A depth camera looks out of a robot's brow, and this part keeps dust and fingers off its lenses without spoiling the picture. The camera's front is 48 × 20 mm; three lens rims, 8 mm across, stand 1 mm proud of it at −14, 0 and 14 mm, and the field is 87° wide and 58° high. The head has a pocket 48.6 × 20.3 mm, open toward the camera, whose ledge lies 2.5 mm ahead of the camera's front round an opening of 42 × 12 mm; 200 a year, for indoor use among visitors.

A flat clear pane is enough, cut by laser from acrylic sheet, which is clear and resists scratches from cleaning better than polycarbonate.

Thickness is settled by the space. With 2.5 mm from camera to ledge, a 1 mm pane leaves its back 1.5 mm from the camera's front, or 0.5 mm clear of the lens rims.

At 48 × 18 mm it overlaps the opening by 3 mm on every side, which is the bonding strip. That strip stays out of the picture: at the ledge, the widest ray from an outer lens rim is 18 + 2.5 × tan 43.5° = 20.4 mm from the middle, inside the opening's 21. The corners are rounded 2 mm.

CAD program (build123d, mm):

```python
"""Camera window."""

import math
from build123d import *

PANE = (48, 18, 1)


def belt(*circles):
    """The outline of a belt laid anticlockwise round circles (x, y, r): a negative r is a hollow, 0 a corner."""
    runs = []
    for (x0, y0, r0), (x1, y1, r1) in zip(circles, circles[1:] + circles[:1]):
        turn = math.atan2(y1 - y0, x1 - x0) - math.acos((r0 - r1) / math.hypot(x1 - x0, y1 - y0))
        out = Vector(math.cos(turn), math.sin(turn))
        runs.append((Vector(x0, y0) + out * r0, Vector(x1, y1) + out * r1))
    edges = []
    for (a, b), (c, _) in zip(runs, runs[1:] + runs[:1]):
        edges.append(Edge.make_line(a, b))
        if (c - b).length > 1e-4:
            edges.append(Edge.make_tangent_arc(b, (b - a).normalized(), c))
    return Face(Wire(edges))


def oblong(x0, x1, y0, y1, r=0):
    return belt((x0 + r, y0 + r, r), (x1 - r, y0 + r, r), (x1 - r, y1 - r, r), (x0 + r, y1 - r, r))


def pad(plane, face, low, high, mode=Mode.ADD):
    """Extrudes a sketch on that plane between two heights."""
    extrude(plane.offset(low) * face, high - low, dir=plane.z_dir, mode=mode)


with BuildPart() as part:
    pad(Plane.XY, oblong(-PANE[0] / 2, PANE[0] / 2, -PANE[1] / 2, PANE[1] / 2, 2), 0, PANE[2])

result = part.part
```
